Outer segment of a finger on a child's cord-driven prosthetic hand. Datum: its hinge axis, x toward the tip, z toward the back of the finger.

- Inner segment: tongue 6.4 mm wide, 6.8 mm radius about the axis. Its two stop faces stand at x = -4.7, z = 5.5 to 7.6, from 0.8 to 6 mm each side of the middle. Travel is 85° from straight; there its flat underside, 6.8 mm below the axis, is the other stop. Beside the tongue, a radius of 7.2 mm about the axis is free, and so is all below the axis from x = -7.2 forward.
- Hinge: 5 mm snap pin, head 6.4 × 4.4 × 2 mm, 11.1 mm from head to barb, of which 0.3 mm is end play.
- Closing cord, 0.9 mm, arrives at z = -4.7 and pulls up to 140 N. Two 1 mm elastic strands arrive at z = 4.7 with 2 N. Both end in this part and must be easy to tie.
- A rubber finger cot of 12 mm bore goes over the end.
- 22 N square on the pad.
- Neighbouring fingers at 18 mm pitch; reach at most 52 mm.
- 90 a year, up to 40 °C.

A fork round the tongue carries the hinge: 14 mm wide with a 7 mm slot, so each cheek is 3.5 mm and the next finger stays 4 mm away. The pin's head and barb both sit in recesses.

The pad load acts 36.9 mm from the axis: 22 × 36.9 = 812 N mm. At straight, a square heel on the fork meets the stops about 6.5 mm up, with 125 N on 10.6 mm², or 12 MPa. PLA bears that.

Each cord is tied round a bar in an open window. The closing cord's bar is 3.2 mm thick over a 4 mm gap. At 140 N it bends with 140 × 4 / 8 = 70 N mm, or 22 MPa, along the layers. Toward the hinge, the floor of the cord's passage curves away at 3 mm radius, so the cord meets no sharp edge there in a bent finger. At the window the cord dips to pass round the outside of the bar. Over a square edge it would turn by some 27° there, and at 140 N press on the edge with 67 N. So the floor curves away at the window too, at 2 mm radius over its last 1 mm: it ends at a slope of 30°, and the cord leaves it at 22°, short of the edge.

The end bends by 40° to turn the pad toward the object, and tapers to 12.2 mm so that the cot slides on and grips. It is printed lying on its back, cheeks upright.

The part in CadQuery (millimetres):

```python
"""Medium fingertip."""

from math import cos, degrees, radians, sin
import cadquery as cq

FINGER_CLOSE = 85
PLAY = 0.4
TONGUE_R = 6.8
SLOT_W = 7
SLOT_R = TONGUE_R + PLAY
DIGIT_LEG = (0.8, 8.6, 0.8)  # thick at the barb, long, axis to its top
DIGIT_PIN = (5, 1.9, 0.4, 2.1, DIGIT_LEG)  # across, axis to the flat, axis to the slit, length of its keyed seat
PIN_SEAT_PLAY = 0.3
HEAD = (6.4, 4.4)
RECESS_PLAY = 0.6
RECESS_DEPTH = 1.8
SLIT_W = 0.6
LEG_PLAY = 0.05
BARB_ROOM = 1.4
LEAD_IN = 0.3
SOFT_EDGE_R = 1
CORD_Z = 4.7  # elastics pass this far above the pins, tendons below
TENDON_WAY_D = 2
PASSAGE = (2.4, 2, 0.4)
TENDON_FLOOR, FLOOR_EDGE_R, TIP_FLOOR_X = 1.6, 3, 6.5  # the wall that a taut tendon bears on in a bent digit
FLOOR_CORNER_R, FLOOR_RUN_OUT = 0.9, 0.4
MOUTH_EDGE_R, MOUTH_EDGE_L = 2, 1  # the floor's curve at the window, where the tendon dips to pass round its bar
GROOVE_R = 3.6
TIP_W, TIP_TOP = 14, 7.6
TIP_H, TIP_MID = TIP_TOP + TONGUE_R, (TIP_TOP - TONGUE_R) / 2
FORK_R, FORK_HEEL, FORK_END, FORK_ROOF = 6.7, 4.7, 7.5, 4.5
TIP_BEND, TIP_BEND_R = 40, 22
TIP_SIZES = {"short": (10.5, 9), "medium": (15, 11.5), "long": (16, 14.5)}  # root, end
TIP_SECTIONS = [(TIP_W, TIP_H, 1.8), (13.2, TIP_H, 2.4), (12.5, 14, 3.2), (12.4, 13.4, 4.4), (12.2, 12, 5.5)]  # wide, high, corner
NOTCH_W, NOTCH_END, NOTCH_FLOOR = 3.8, 9.8, 3.2
WINDOW_AT, WINDOW_L, WINDOW_W, WINDOW_DEPTH = 10, 6.6, 5.6, 6.2  # at: degrees round the bend
KNOT_POCKET_X, KNOT_POCKET_W, KNOT_BAR_D = 13, 4, 3.2
TIE_BAR_D, TIE_BAR_DEPTH = 2.4, 2.7

YZ = cq.Location(cq.Plane.named("YZ"))
XZ = cq.Location(cq.Plane.named("XZ"))


def rounded_rect(wide, high, corner):
    return cq.Sketch().rect(wide, high).vertices().fillet(corner)


def keyed_hole(grip, pin=DIGIT_PIN):
    """A snap pin's hole along Z. Its last stretch fits the core all round, and leaves a ledge for the barb."""
    d, flat, core, catch_t, (leg_t, _, leg_top) = pin
    play = PIN_SEAT_PLAY / 2
    ledge = core + SLIT_W + leg_t + LEG_PLAY
    r = d / 2 + play
    catch = (
        cq.Workplane("XY", origin=(0, 0, grip - catch_t))
        .circle(2 * d)
        .polyline([(-d, -flat - play), (ledge, -flat - play), (ledge, leg_top + 2 * play), (core + play, leg_top + 2 * play),
                   (core + play, d), (-d, d)])
        .close()
        .extrude(catch_t)
        .faces("<Z").edges("%LINE").chamfer(LEAD_IN)
    )
    return (
        cq.Workplane("XZ")
        .polyline([(0, 0), (r + LEAD_IN, 0), (r, LEAD_IN), (r, grip), (0, grip)])
        .close()
        .revolve(360, (0, 0, 0), (0, 1, 0))
        .cut(catch)
    )


def head_recess(depth, head=HEAD, pin=DIGIT_PIN):
    """The room for a snap pin's head, which keeps the pin from turning."""
    return (
        cq.Workplane("XY", origin=(0, head[1] / 2 - pin[1], 0))
        .placeSketch(rounded_rect(head[0] + RECESS_PLAY, head[1] + RECESS_PLAY, SOFT_EDGE_R))
        .extrude(-depth)
    )


def fork_hole(grip):
    """All that a snap pin needs in a fork: a recess for its head, its hole, and a recess for its barb."""
    return (
        head_recess(RECESS_DEPTH)
        .union(keyed_hole(grip))
        .union(head_recess(BARB_ROOM).translate((0, 0, grip + BARB_ROOM)))
    )


FINGER_PIN_SEAT = cq.Location(cq.Plane((0, TIP_W / 2 - RECESS_DEPTH, 0), (0, 0, 1), (0, -1, 0)))
FINGER_GRIP = TIP_W - RECESS_DEPTH - BARB_ROOM


def slot_outline(closed, way_out):
    """Corners of the room in which a tongue swings. Closed, the link's underside lies flat on its second edge."""
    angle, far = radians(closed), 2 * SLOT_R
    x, z = -TONGUE_R * sin(angle), -TONGUE_R * cos(angle)
    return [(way_out * a, b) for a, b in ((0, 0), (x, z), (x + far * cos(angle), z - far * sin(angle)), (far, -far))]


def tendon_passage(start, end):
    """The closing cord's passage, along X. Its hollow floor curves away at both ends, toward the hinge and into the window."""
    floor, run = TENDON_FLOOR - TONGUE_R, FLOOR_EDGE_R * sin(radians(FINGER_CLOSE / 2))
    rear, front = start + run - FLOOR_EDGE_R, end - MOUTH_EDGE_L + MOUTH_EDGE_R
    sill = (
        cq.Workplane("XY", origin=((rear + front) / 2, 0, -TIP_H))
        .box(front - rear, 2 * TENDON_WAY_D, floor + TIP_H, centered=(True, True, False))
        .edges(">Z and <X").fillet(FLOOR_EDGE_R)
        .edges(">Z and >X").fillet(MOUTH_EDGE_R)
    )
    return (
        cq.Workplane("XY", origin=((start + end) / 2, 0, -TONGUE_R))
        .box(end - start + 2 * FLOOR_RUN_OUT, TENDON_WAY_D, TONGUE_R - GROOVE_R, centered=(True, True, False))
        .cut(sill)
        .faces("|Y").edges()
        .filter(lambda e: e.BoundingBox().zmax < floor + 0.01)
        .fillet(FLOOR_CORNER_R)
    )


def tip_marks(size):
    """How far along a fingertip's middle line each of TIP_SECTIONS lies."""
    root, end = TIP_SIZES[size]
    arc = TIP_BEND_R * radians(TIP_BEND)
    return [FORK_END, root, root + arc / 2, root + arc, root + arc + end]


def round_bend(size, angle):
    return TIP_SIZES[size][0] + TIP_BEND_R * radians(angle)


def tip_frame(size, run):
    """The frame on a fingertip's middle line, run from the pin."""
    root = TIP_SIZES[size][0]
    angle = min(max(degrees((run - root) / TIP_BEND_R), 0), TIP_BEND)
    return (
        cq.Location((root, 0, TIP_MID - TIP_BEND_R))
        * cq.Location((0, 0, 0), (0, 1, 0), angle)
        * cq.Location((run - round_bend(size, angle), 0, TIP_BEND_R))
    )


def between(marks, rows, at):
    """The row of sizes at a place between two marks."""
    k = min(max(sum(mark <= at for mark in marks), 1), len(marks) - 1)
    share = (at - marks[k - 1]) / (marks[k] - marks[k - 1])
    return [a + share * (b - a) for a, b in zip(rows[k - 1], rows[k])]


def tip_section(size, run):
    return between(tip_marks(size), TIP_SECTIONS, run)


def tip_outline(size, run):
    """The wire round a fingertip's section, in its place."""
    wide, high, corner = tip_section(size, run)
    face = cq.Face.makePlane(high, wide)
    return face.fillet2D(corner, face.Vertices()).outerWire().moved(tip_frame(size, run) * YZ)


def tip_body(size):
    """A fingertip beyond its fork."""
    last = tip_marks(size)[-1]
    runs = [FORK_END + (last - FORK_END) * k / 11 for k in range(12)]
    body = cq.Workplane(obj=cq.Solid.makeLoft([tip_outline(size, run) for run in runs]))
    wide, high, corner = tip_section(size, last)
    half = cq.Sketch().push([(-wide / 4, 0)]).rect(wide / 2, high).reset().vertices("<X").fillet(corner)
    end = (
        cq.Workplane(cq.Plane(tip_frame(size, last) * YZ))
        .placeSketch(half)
        .revolve(180, (0, 0, 0), (0, 1, 0))
    )
    return body.union(end)


def tie_bars(size):
    """The frames of a fingertip's bars, Z outward: the elastic's above and the tendon's below."""
    out = cq.Location((0, 0, TIP_H / 2 - TIE_BAR_DEPTH))
    return (tip_frame(size, round_bend(size, WINDOW_AT)) * out,
            tip_frame(size, KNOT_POCKET_X) * cq.Location((0, 0, 0), (1, 0, 0), 180) * out)


size = "medium"

# Fork, round below and with a square heel above
fork_side = (
    cq.Workplane("XZ")
    .polyline([(0, -FORK_R), (FORK_END, -SLOT_R), (FORK_END, TIP_H), (-FORK_HEEL, TIP_H), (-FORK_HEEL, 0)])
    .close()
    .extrude(TIP_W, both=True)
    .union(cq.Workplane("XZ").circle(FORK_R).extrude(TIP_W, both=True))
)
slot_corners = slot_outline(FINGER_CLOSE, -1)[::-1] + [(FORK_ROOF, 0), (FORK_ROOF, TIP_H), (-TIP_H, TIP_H)]
slot = (
    cq.Workplane("XZ")
    .placeSketch(cq.Sketch().circle(SLOT_R).polygon(slot_corners + slot_corners[:1]).clean())
    .extrude(SLOT_W / 2, both=True)
)
tip = (
    cq.Workplane("YZ", origin=(FORK_END, 0, TIP_MID))
    .placeSketch(rounded_rect(*TIP_SECTIONS[0]))
    .extrude(-FORK_END - SLOT_R)
    .intersect(fork_side)
    .union(tip_body(size))
    .cut(slot)
    .cut(cq.Workplane(obj=fork_hole(FINGER_GRIP).val().moved(FINGER_PIN_SEAT)))
)

# The elastic's open notch
tip = tip.cut(
    cq.Workplane("XY", origin=(0, 0, NOTCH_FLOOR)).slot2D(2 * NOTCH_END, NOTCH_W).extrude(TIP_TOP)
)

# A passage leads each cord into a window with a tie bar
tip = tip.cut(
    cq.Workplane("YZ", origin=(0, 0, CORD_Z))
    .placeSketch(rounded_rect(*PASSAGE))
    .extrude(tie_bars(size)[0].toTuple()[0][0])
)
tip = tip.cut(tendon_passage(TIP_FLOOR_X, KNOT_POCKET_X - WINDOW_L / 2))
for bar, wide, d in zip(tie_bars(size), (WINDOW_W, KNOT_POCKET_W), (TIE_BAR_D, KNOT_BAR_D)):
    window = (
        cq.Workplane(cq.Plane(bar * cq.Location((0, 0, TIE_BAR_DEPTH - WINDOW_DEPTH))))
        .placeSketch(rounded_rect(WINDOW_L, wide, SOFT_EDGE_R))
        .extrude(WINDOW_DEPTH + 1)
    )
    tie = cq.Workplane(cq.Plane(bar * XZ)).circle(d / 2).extrude((wide + 1) / 2, both=True)
    tip = tip.cut(window).union(tie)

result = tip
```
